- Holds an upright inductive switch that reports a closed lid or a lowered platform on a driverless vehicle.
- The switch has an M12 x 1 thread over its 86 mm length, and a lock nut 17 mm across flats. It must be adjustable in height, as it senses over 4 mm only.
- Place one: on the flat top of a frame rail, with the switch's axis 23 mm out from the rail's side. The rail is 100 mm wide.
- Place two: against an upright cabinet wall, with the axis 72 mm from its face.
- One part should suit both places.
- Load: the switch's 45 g, vibration, and a knock from a hand or a tool.
- 300 a year.

The wall sets the reach: 72 mm from the hole's centre to the straight edge that is welded on. On the rail the same piece lies flat, with 49 mm of it over the rail.

It is cut from 5 mm S355, which welds well to the frame. Five millimetres also gives five turns of the M12 x 1 thread. So the switch screws straight into the tab, is set by turning, and needs only one nut to lock it.

The tab is 50 mm wide over its whole length, for a long weld and little shake at the wall. The free end stands 14 mm beyond the hole's centre, enough for the nut's corners, and is rounded at 6 mm.

CAD program (CadQuery, mm):

```python
"""Switch tab. Holds a switch that looks up at the lowered platform, or at a shut lid."""

import cadquery as cq

SWITCH_TAB_T = 5
TAB_REACH = 72
reach = TAB_REACH
half = 25

tab = (
    cq.Workplane("XY")
    .polyline([(-half, -14), (half, -14), (half, reach), (-half, reach)])
    .close()
    .extrude(SWITCH_TAB_T)
    .edges("|Z and <Y")
    .fillet(6)
    .cut(cq.Workplane("XY").circle(12 / 2).extrude(SWITCH_TAB_T))  # M12 x 1
)

result = tab
```
